Two hinged blades sit on a propeller hub, each on an upright shoulder screw. Held only at its foot, the screw would bend under the blade's pull. I want its upper end supported too.

Heights are from the hub's central post, whose top is 15 × 24 mm and takes an M5 screw in its middle.
- Shoulder screws: 6 mm shoulders, 20 mm either side of the centre, in line with it. The undersides of their 10 mm heads are 3.45 mm above the post.
- Below, disc springs 12.5 across push up round each screw with 130 N.

At full speed a blade pulls outward with about 2.2 kN, of which 46% reaches the upper support. The two pulls are opposite. Both screws must go in by hand. Spray and grit; 3,000 a year.

The two pulls are equal and opposite, so a flat strip in tension closes the loop. I laser-cut it from 6061 and drill and ream the two pivot holes to 6 mm, because a laser edge is too rough for a fitted shoulder. They are placed within 0.05 mm, so that both screws enter.

The plate is 3 mm thick, a stock sheet, which leaves 0.45 mm under the heads at 3.45. Sheet varies by about 0.1 mm, so at 3.42 mm, with only 0.03 mm to spare, a thick plate would stop the heads before the shoulders seat at their feet. Each hole takes 0.46 × 2.2 = 1.0 kN, a bearing pressure of 1,010 / (6 × 3) = 56 MPa.

It is 26 mm wide with full-round ends, 66 mm overall. That covers the springs and leaves 10 mm of metal beyond each hole; the tension across a hole is only 17 MPa. The springs push both ends up against the middle screw: 130 N × 20 mm on the 30.75 mm³ beside its hole gives 85 MPa at most. All of these are well under the 240 MPa at which 6061-T6 yields.

The centre hole is 5.5 mm, free round the M5, so the reamed holes alone set its position.

The part in build123d (millimetres):

```python
"""Propeller bridge."""

import math
from collections import namedtuple
from build123d import *

SUB = Mode.SUBTRACT
ON_FLOOR = (Align.CENTER, Align.CENTER, Align.MIN)
DOWN = (0, 0, -1)


def tand(a):
    return math.tan(math.radians(a))


Bore = namedtuple("Bore", "at along d depth pitch extra ream", defaults=(0, 0, False))  # pitch: tapped; extra: drilled on past the thread


def tap_drill(hole):
    return round(hole.d - hole.pitch + 0.001, 1)


def drill(holes):
    """Cuts drilled and tapped holes into the part that is being built."""
    for h in holes:
        with Locations(Plane(h.at, z_dir=h.along)):
            Cylinder(h.d / 2, h.depth, align=ON_FLOOR, mode=SUB)
            if h.extra:
                Cylinder(tap_drill(h) / 2, h.depth + h.extra, align=ON_FLOOR, mode=SUB)


def outline(corners, inset=0.0, least=0.4):
    """A face in XY from corners (x, y, radius), anticlockwise, drawn in by inset."""
    points, ends = [Vector(c[0], c[1]) for c in corners], []
    for k, p in enumerate(points):
        u, v = (p - points[k - 1]).normalized(), (points[(k + 1) % len(points)] - p).normalized()
        turn = math.atan2(u.cross(v).Z, u.dot(v))
        inward = (Vector(-u.Y, u.X) + Vector(-v.Y, v.X)).normalized()
        p, side = p + inward * (inset / math.cos(turn / 2)), math.copysign(1, turn)
        r = max(corners[k][2] - side * inset, least) if len(corners[k]) > 2 and corners[k][2] else 0
        reach = r * abs(math.tan(turn / 2))
        ends.append((p - u * reach, p + inward * (side * r * (1 / math.cos(turn / 2) - 1)), p + v * reach))
    edges = []
    for k, (a, middle, b) in enumerate(ends):
        if (a - b).length > 1e-6:
            edges.append(Edge.make_three_point_arc(a, middle, b))
        if (b - (c := ends[(k + 1) % len(ends)][0])).length > 1e-6:
            edges.append(Edge.make_line(b, c))
    return Face(Wire(edges))


def box(x0, x1, y0, y1, r=0):
    return [(x0, y0, r), (x1, y0, r), (x1, y1, r), (x0, y1, r)]


def drafted(corners, z0, z1, draft=0.0, inset=0.0, mode=Mode.ADD, on=Plane.XY):
    """An outline raised from z0 to z1, leaning in by the draft angle."""
    first = on.offset(z0) * outline(corners, inset)
    if draft:
        return loft([first, on.offset(z1) * outline(corners, inset + abs(z1 - z0) * tand(draft))], ruled=True, mode=mode)
    return extrude(first, z1 - z0, dir=on.z_dir, mode=mode)


def post(spots, d, z0, z1, draft=0.0, mode=Mode.ADD, on=Plane.XY):
    """Round bosses or holes, d across at z0, narrowing toward z1 by the draft angle."""
    way, high = on.z_dir * math.copysign(1, z1 - z0), abs(z1 - z0)
    with Locations(*[Plane(on.from_local_coords((x, y, z0)), z_dir=way) for x, y in spots]):
        if draft:
            Cone(d / 2, d / 2 - high * tand(draft), high, align=ON_FLOOR, mode=mode)
        else:
            Cylinder(d / 2, high, align=ON_FLOOR, mode=mode)


CENTRE = [(0, 0)]
BLADE_PIVOT = 20
BRIDGE_T = 3  # stock sheet; it clears the screws' heads by 0.45, so that their shoulders seat
HUB_W = 24
SHOULDER = (6, 20)
HUB_L = BLADE_PIVOT + HUB_W / 2
HUB_BAR_PLAN = box(-HUB_L, HUB_L, -HUB_W / 2, HUB_W / 2, HUB_W / 2)
BRIDGE_HOLES = [Bore((x, 0, BRIDGE_T), DOWN, SHOULDER[0], BRIDGE_T, ream=True) for x in (-BLADE_PIVOT, BLADE_PIVOT)]


def propeller_bridge_blank():
    with BuildPart() as bridge:
        drafted(HUB_BAR_PLAN, 0, BRIDGE_T, inset=-1)
        post(CENTRE, 5.5, 0, BRIDGE_T, mode=SUB)
    return bridge.part


with BuildPart() as bridge:
    add(propeller_bridge_blank())
    drill(BRIDGE_HOLES)

result = bridge.part
```
